Three of these wheels pass the torque of a 9:1 wheel drive from a central pinion to a carrier, inside a fixed ring gear. We need 3,000 a year, at a low price.

- Pinion: 12 teeth, module 0.6, 20°, shifted by +0.4, at a centre distance of 16.2 mm.
- Ring gear: 96 teeth, shifted by -0.4, on the same centre distance.
- Bearing: a drawn-cup needle bearing, 10 mm outside and 9 mm long, pressed in.
- Sides: thrust washers of 12 mm, with 10 mm between their faces.
- Carrier posts leave a circle of 27 mm round each wheel.
- Load: 545 N at each mesh at peak, in either direction; about 250 rpm on the pin.
- Greased, from -20 to about 80 °C. Some play must remain in each mesh when the carrier is warm.

The centre distance and the two mating gears settle the teeth: 2 x 16.2 / 0.6 - 12 = 42, with a shift of -0.4 to balance the pinion's. The tip circle is 25.92 mm, which leaves 0.54 mm to the posts.

Every tooth is pushed by the pinion on one flank and by the ring on the other, so it bends both ways in each turn. A hard case over a tough core suits that: 16MnCr5, turned, hobbed and case hardened. The bore and both faces are then ground, with the wheel held by its pitch circle, so the bore runs true to the teeth. To save cost, the flanks stay as hardened. Each tooth is 0.025 mm thinner than full, as this wheel's share of the play.

The bore is 9.988 mm, which grips the needle cup by 0.012 mm. About 6.6 mm of steel from bore to tooth root keeps the cup round. A width of 9.9 mm leaves 0.1 mm of end play, and bore and tips have 0.3 mm chamfers.

CAD program (build123d, mm):

```python
"""Planet."""

import math
from build123d import *

LEAD = 0.3
NEEDLE_BEARING, CUP_GRIP = (6, 10, 9), 0.012  # HK0609, in an N6 bore and on an h6 pin
MODULE, PRESSURE_ANGLE, SHIFT = 0.6, 20, 0.4
PLANET_TEETH = 42
THINNING = 0.025
PLANET_TIP_D = MODULE * (PLANET_TEETH + 2 - 2 * SHIFT)
GEAR_W = 10
END_PLAY = 0.1
PLANET_W = GEAR_W - END_PLAY


def polar(r, angle):
    return r * math.cos(math.radians(angle)), r * math.sin(math.radians(angle))


def half_section(corners):
    """Sketch of a turned piece. A corner is (r, z), or (r, z, size): a chamfer if positive, a fillet if negative."""
    with BuildSketch(Plane.XZ) as section:
        Polygon(*[c[:2] for c in corners], align=None)
        for r, z, size in (c for c in corners if len(c) == 3):
            corner = section.vertices().sort_by_distance((r, z, 0))[0]
            chamfer(corner, size) if size > 0 else fillet(corner, -size)
    return section.sketch


def flank(teeth, shift, thinning, r_from, r_to, steps=4):
    """Points up an involute flank, as radius and degrees from the middle of its tooth."""
    alpha = math.radians(PRESSURE_ANGLE)
    base = MODULE * teeth / 2 * math.cos(alpha)
    half = (math.pi / 2 + 2 * shift * math.tan(alpha) - thinning / MODULE) / teeth + math.tan(alpha) - alpha
    first, last = (math.sqrt((r / base) ** 2 - 1) for r in (r_from, r_to))
    rolls = [first + (last - first) * k / steps for k in range(steps + 1)]
    return [(base * math.hypot(1, roll), math.degrees(half - roll + math.atan(roll))) for roll in rolls]


def spur_outline(teeth, shift, tip_d):
    """Hobbed teeth with round roots; one tooth lies on +x."""
    alpha, pitch_r, step = math.radians(PRESSURE_ANGLE), MODULE * teeth / 2, 360 / teeth
    form_r = math.hypot(pitch_r * math.cos(alpha), pitch_r * math.sin(alpha) - MODULE * (1 - shift) / math.sin(alpha))
    tip_r, root_r = tip_d / 2, pitch_r - MODULE * (1.25 - shift)
    side = flank(teeth, shift, THINNING, form_r, tip_r)
    with BuildSketch() as outline:
        with BuildLine():
            for middle in (k * step for k in range(teeth)):
                up, down = [polar(r, middle - a) for r, a in side], [polar(r, middle + a) for r, a in side[::-1]]
                Spline(*up)
                ThreePointArc(up[-1], polar(tip_r, middle), down[0])
                Spline(*down)
                ThreePointArc(down[-1], polar(root_r, middle + step / 2), polar(form_r, middle + step - side[0][1]))
        make_face()
    return outline.sketch


PLANET_BORE, BLANK_R = NEEDLE_BEARING[1] - CUP_GRIP, (PLANET_TIP_D + THINNING) / 2
PLANET_SECTION = [(PLANET_BORE / 2, 0, LEAD), (BLANK_R, 0, LEAD), (BLANK_R, PLANET_W, LEAD), (PLANET_BORE / 2, PLANET_W, LEAD)]

teeth = spur_outline(PLANET_TEETH, -SHIFT, PLANET_TIP_D)
with BuildPart() as planet:
    extrude(teeth, PLANET_W)
    revolve(half_section(PLANET_SECTION), Axis.Z, mode=Mode.INTERSECT)

result = planet.part
```
